This part holds a spherical bearing at the tip of a wishbone. The wishbone is an 8 mm steel plate, 44 mm wide at the tip, and will be cut to fit your outside. Take the bearing's centre as datum; it lies in the plate's mid-plane, 165 mm from the wishbone's pivot.

The bearing's outer ring is 38 mm in diameter and 15 mm wide. Its ball is 28.6 mm in diameter and 21 mm wide. An M16 screw passes through the ball into the wheel's upright, whose end face is 18 mm from the datum. The screw's head, 24 mm across, sits on the ball's face on the side away from the upright, and tilts up to 12° with it.

The upright pushes the bearing away from itself with up to 3.1 kN when the suspension hits its stops, and braking adds 1.1 kN sideways. With the vehicle jacked up, the 16 kg wheel assembly hangs the other way. The bearing must be replaceable. Forty a year, used in road spray.

The loads are lopsided: 3.1 kN one way and under 200 N the other. So a solid shoulder takes the push, and a circlip on the upright's side only keeps the bearing from dropping out.

The cup is turned from S355 bar, 50 mm in diameter and 23 mm high, and welded into the plate. Welding would pull a finished bore out of round, so the seat is bored afterwards, to 37.984 mm for a press fit.

The shoulder is 4 mm thick and open to 34 mm. At 12° of tilt the screw's head reaches 14.7 mm from the axis, which leaves 2.3 mm. The ring still bears on about 180 mm², or 17 MPa. On the other side a 1.6 mm groove of 40 mm diameter takes a standard 38 mm circlip, with 2.4 mm of steel beyond it and a 5 mm wall around it.

CAD program (FreeCAD, mm):

```python
"""Ball cup."""

import FreeCAD as App
import Part
from FreeCAD import Vector

BALL_BEARING = (38, 15, 28.58, 21)  # spherical bearing 16, ISO 12240-1 series K: outside, its width, ball, its width
CUP_D, CUP_H, CUP_MOUTH, CUP_SEAT = 50, 23, 34, BALL_BEARING[0] - 0.016  # N7; the weight presses the bearing against the cup's shoulder
CIRCLIP_GROOVE = 40
CIRCLIP_SLOT = 1.6
Z = Vector(0, 0, 1)


def outline(points):
    """A face in the XZ plane through corners (u, v)."""
    corners = [Vector(u, 0, v) for u, v in points]
    return Part.Face(Part.makePolygon(corners + corners[:1]))


def make_ball_cup():
    """Its shoulder, at +z, faces away from the upright."""
    end, seat, ring_end = CUP_H / 2, CUP_SEAT / 2, BALL_BEARING[1] / 2
    cup = outline([(seat + 0.5, -end), (CUP_D / 2, -end), (CUP_D / 2, end), (CUP_MOUTH / 2, end), (CUP_MOUTH / 2, ring_end), (seat, ring_end), (seat, 0.5 - end)]).revolve(Vector(0, 0, 0), Z, 360)
    return cup.cut(Part.makeCylinder(CIRCLIP_GROOVE / 2, CIRCLIP_SLOT, Vector(0, 0, -ring_end), -Z))


result = make_ball_cup()
Part.show(result)
```
